Please design the floor that closes the underside of an orchard robot's chassis. Datum is the middle of its rear edge.

It butts against the inner edges of two side rails. These stand 597 mm either side of the centreline at the rear and 125 mm at the front, 2095 mm ahead. Cross walls stand on the floor at 105, 1255, 1830 and 1990 mm. The bay between the first two is a dry electronics cabinet of about 45 kg, which rests on bars at 320 and 925 mm. The three bays ahead of it are open to rain.

Two cabinet air outlets sit at 1175 mm, 130 mm either side of the centreline. Each needs a 118 mm opening and four M5 screws from below, on a 124 mm square. Mud and stones hit the underside. We build three a year.

The floor closes the chassis and carries a light cabinet, so one flat sheet will do. I use 2 mm S235, laser-cut, welded along the rails and walls and powder coated with the frame. Its outline is the trapezium between the rails: 1195 mm wide at the rear, 250 mm at the front and 2095 mm long.

With its edges welded, the cabinet's 440 N bends the sheet by an estimated 3 mm. That does no harm, as everything in the cabinet moves with it.

The rain has to leave each wet bay separately, because the cross walls part them. A 20 mm drain on the centreline goes into each, at 1545, 1915 and 2045 mm. The cabinet gets no drain, so splash has no extra way in. The two 118 mm air openings have 5.5 mm clearance holes round them for the outlets' screws.

The part in FreeCAD (millimetres):

```python
"""Floor. y counts from the robot's rear axle, so the datum, the middle of the rear edge, lies at y = 755; the underside is z = 0."""

import math
import FreeCAD as App
import Part
from FreeCAD import Vector

CLEAR = {3: 3.2, 4: 4.5, 5: 5.5, 6: 6.6, 8: 9, 10: 11, 12: 13.5}  # clearance holes
THIN = 2
TAIL_Y, NOSE_Y, HALF_TAIL, TAPER, RAIL_W = 755, 2850, 705, 12.7, 105
FAN_HOLE = 118
FAN_PITCH = 124
FAN_X = 130
EXIT_Y = 1930


def cos(a):
    return math.cos(math.radians(a))


def tan(a):
    return math.tan(math.radians(a))


def corners(dx, dy, x=0, y=0):
    return [(x + i * dx / 2, y + j * dy / 2) for i in (-1, 1) for j in (-1, 1)]


def evenly(half):
    """The outline that half and its image across x = 0 make."""
    return [*half, *[(-p[0], *p[1:]) for p in reversed(half)]]


def outline(points):
    """The flat face through points."""
    return Part.Face(Part.makePolygon([Vector(x, y, 0) for x, y in [*points, points[0]]]))


def holes(points, d):
    return [Part.makeCylinder(d / 2, THIN, Vector(x, y, 0)) for x, y in points]


def span(size, middle=0):
    return middle - size / 2, middle + size / 2


def rail_x(y, inward=0):
    """Where the right rail's outer face, or a line so far inside it, crosses y."""
    return HALF_TAIL - (y - TAIL_Y) * tan(TAPER) - inward / cos(TAPER)


def between_rails(y0, y1, inward=RAIL_W):
    return evenly([(rail_x(y0, inward), y0), (rail_x(y1, inward), y1)])


EXIT_FILTERS = [(x, EXIT_Y) for x in span(2 * FAN_X)]
FAN_SCREWS = corners(FAN_PITCH, FAN_PITCH)

floor = outline(between_rails(TAIL_Y, NOSE_Y)).extrude(Vector(0, 0, THIN))
cuts = holes([(0, y) for y in (2300, 2670, 2800)], 20)  # drains
cuts += holes(EXIT_FILTERS, FAN_HOLE)
cuts += holes([(fx + x, fy + y) for fx, fy in EXIT_FILTERS for x, y in FAN_SCREWS], CLEAR[5])

result = floor.cut(cuts)
Part.show(result)
```
